Each driven wheel of an indoor robot rises through an opening in the steel base plate. Dirt that the tyre throws up there must not reach the electronics, or the wheel's guides where they stand above the plate. Design the guard, 600 a year.

Datum: floor under the tyre's centre, x outboard, y along the robot, mm.
- Tyre 140 across and 50 wide, axis at z 70. It rises 14, and up to 6 more as a rubber stop yields.
- Screw heads on the motor turn with it, out to x −27.6 and radius 55.
- The guides' carrier has its outer face at x −38 and moves up and down beside the tyre.
- Base plate: top at z 132.8, 4.8 thick, open over y ±62 from x −87 to its edge at x 25.
- A lamp's housing stands outboard at x 24.6, from z 154 up.
- The body's side sheet stands beyond it, with its inner face at x 38.8.
- It carries no load but dirt and the odd knock.

With no load to carry, the guard can be a thin folded hood that welds to the base plate: DC01, 1.9 thick, laser-cut, with its inner wall and both ends folded down from the roof.

The roof's underside lies at z 163. The tyre's top reaches 154 when the stop first touches, and 160 when the rubber has yielded by its 6. A roof at z 160 would just touch the tyre then, with nothing left for tolerances, so it lies 3 higher.

The inner wall has to fit between carrier and motor. It stands from x −32 to −30.1, 6 from the carrier and 2.5 from the screw heads. It hangs down through the opening to the plate's underside, so that what comes up beside the tyre stays on the tyre's side. Inboard of the wall the opening stays free for the carrier, and dirt that rises there can still reach the guides and the electronics. The guides' bushes have wiper seals against it, but the need is missed, and no fixed sheet can close a gap in which the carrier moves. Before the robot is built, a thin rubber gaiter must close it, fixed all round to the carrier's top edge and to the opening's edge and the inner wall, with slack for the carrier's whole travel. Whether it folds freely in the 6 beside the wall is still to be tried.

The end walls stand on the plate 2 outside the opening, where they are welded. Reliefs at the two inner corners let the three folds be bent without tearing. If they ran down to the plate, they would leave a slot 5.6 wide and 30 high at each corner, through which dirt could reach the guides and the electronics. So they end 2.9 below the roof's underside. From there down to the plate the inner wall runs out to y ±64, the end walls run to x −32 across its ends, and the corners are welded shut, reliefs included.

The outboard side stays open toward the body's side sheet, and the roof ends at x 21, short of the lamp. End walls that ended there too would leave 17.8 to the side sheet, through which dirt could reach the electronics, so below z 152 they pass under the lamp to x 37. That leaves gaps of 3.6 to the lamp's face, 2 to its underside and 1.8 to the side sheet. A rubber lip closes them: a strip 1 thick, bonded to the outside of roof and end walls once the frame is painted, that stands 5 past their outboard edges, and 5 above the end walls' top edges under the lamp.

Past the end walls the base plate's edge leaves 13.8 to the side sheet. That slot is open from below, and dirt that the tyre throws into it can still reach the electronics. The guard doesn't cover it, so the base plate's designer is asked for a rubber strip along that edge, standing 15 past it. The model below shows the folded sheet alone, without the gaiter and the lip.

CAD program (build123d, mm):

```python
"""Wheel arch. It keeps what the tyre throws off the guides and out of the body.

The origin lies on the base plate's top, at the inner wall's inboard face: x -32, y 0, z 132.8 from the brief's datum. The axes run the same way.
"""

from build123d import *

sheet_t = 1.9
plate_t = 4.76
castor_h = 128
base_z = castor_h
base_top = base_z + plate_t
wheel_d = 140
bump = 14
well_l = 124
arch_in, arch_out, arch_play = 163, 216, 6  # the first two from the robot's middle, with the tyre's centre at 195; the play is what the rubber stop may yield
roof_gap = 3  # over the tyre at full yield, for tolerances
foot_out, foot_top = 232, 152  # from the robot's middle and from the floor: so far the end walls pass under the lamp


def bent_section(points, t, radius=None):
    """Section of a bent sheet. The points run along one face, and the metal lies to their left."""
    radius = radius or t
    near = [Vector(p) for p in points]
    lefts = [Vector(0, 0, 1).cross((b - a).normalized()) for a, b in zip(near, near[1:])]
    mitres = [lefts[0], *[(a + b) / (1 + a.dot(b)) for a, b in zip(lefts, lefts[1:])], lefts[-1]]
    far = [p + m * t for p, m in zip(near, mitres)]
    with BuildSketch() as section:
        Polygon(*near, *far[::-1], align=None)
        for k in range(1, len(near) - 1):
            outer, inner = (near[k], far[k]) if lefts[k - 1].cross(lefts[k]).Z > 0 else (far[k], near[k])
            fillet(section.vertices().sort_by_distance(inner)[0], radius)
            fillet(section.vertices().sort_by_distance(outer)[0], radius + t)
    return section.sketch


arch_h = wheel_d + bump + arch_play + roof_gap - base_top

half, relief = well_l / 2 + 2, 2 * sheet_t + 1
hood = bent_section([(-half, 0), (-half, arch_h), (half, arch_h), (half, 0)], sheet_t)
wall = bent_section([(sheet_t, -plate_t), (sheet_t, arch_h), (2 * relief, arch_h)], sheet_t)
with BuildPart() as arch:
    extrude(Plane.YZ.offset(relief) * hood, amount=arch_out - arch_in - relief, dir=(1, 0, 0))
    extrude(Plane.XZ * wall, amount=half - relief, both=True)
    meet_h = arch_h + sheet_t - relief  # up to here the walls meet; the corners' weld also fills the reliefs above
    on_plate = (Align.MIN, Align.CENTER, Align.MIN)
    Box(sheet_t, 2 * half, meet_h, align=on_plate)
    with Locations(*[(0, s * (half + sheet_t / 2)) for s in (1, -1)]):
        Box(2 * relief, sheet_t, meet_h, align=on_plate)
        Box(foot_out - arch_in, sheet_t, foot_top - base_top, align=on_plate)  # on under the lamp

result = arch.part
```
